A tiny shaft joins the two cranks of a pedalling figure, 2,000 a year. Measure from its far end.

First comes a 3 mm thick plastic crank disc, pushed on by thumb. Its hole springs onto the shaft: two lands on a 1.20 mm radius, and opposite them a flat seat 0.93 mm from the axis, each wanting about 0.02 mm of squeeze. Next is a plain plastic bearing, 2.5 mm bore and 4.55 mm long, which needs 0.3 mm of end play. Last is a gear hub 4.5 mm long, pressed on at the works. Its bore is 1.9 mm with crushable ribs and has a flat 0.7 mm from the axis.

The disc's pedal is on the same side as its flat, the gear's pedal opposite its flat; the pedals must end up 180 degrees apart. It turns at 39 rpm and sees 13 mN·m if jammed. Indoor damp.

Adding up the neighbours gives the length: 3 mm for the disc, 4.55 + 0.3 = 4.85 mm of journal and 4.5 mm for the gear, 12.35 mm in all. Stainless 303 turns cleanly and stands damp.

The journal is 2.44 mm, for 0.06 mm of room in the bearing, and carries on at that diameter through the disc. The gear end is 2 mm, so the ribs in its 1.9 mm bore crush, and the step up to the journal stops the hub.

Two flats carry the torque: 0.95 mm from the axis at the disc, 0.7 mm at the gear. Both face the same way, which sets the pedals opposite. The disc stops where its flat ends, and that fixes the end play. They are ground after turning.

The gear end is weakest. Counting only the 1.7 mm circle that fits inside it, 13 N·mm gives 16 × 13 / (π × 1.7³) = 13 MPa in torsion. Chamfers of 0.3 mm lead both ends in.

The model, in CadQuery:

```python
"""Crank shaft. Both flats face one way. The gear is pressed on up to the journal at the works; the disc goes on by thumb, to the end of its flat."""

import cadquery as cq

SHEET = 3
PIN_D = 2  # the gear's end of the shaft
CRANK_PLAY = 0.3
SLEEVE_L = 3.35  # with PLATE_T, the length of the bearing
HUB_L = 4.5
PLATE_T = 1.2
CHAMFER = 0.3  # lead-in at both ends
DISC_FLAT, HUB_FLAT = 0.95, 0.7  # flats on the crank shaft, from its axis
JOURNAL_D = 2.44
JOURNAL_L = SLEEVE_L + PLATE_T + CRANK_PLAY  # from the disc to the hub of the crank gear
SHAFT_L = SHEET + JOURNAL_L + HUB_L

shaft = (
    cq.Workplane("XY")
    .circle(JOURNAL_D / 2)
    .extrude(SHEET + JOURNAL_L)
    .faces(">Z")
    .workplane()
    .circle(PIN_D / 2)
    .extrude(HUB_L)
    .faces("<Z or >Z")
    .edges()
    .chamfer(CHAMFER)
)
for flat, start, length in ((DISC_FLAT, 0, SHEET), (HUB_FLAT, SHAFT_L - HUB_L, HUB_L)):
    shaft = shaft.cut(
        cq.Workplane("XY")
        .box(JOURNAL_D, JOURNAL_D, length, centered=(False, True, False))
        .translate((flat, 0, start))
    )

result = shaft
```
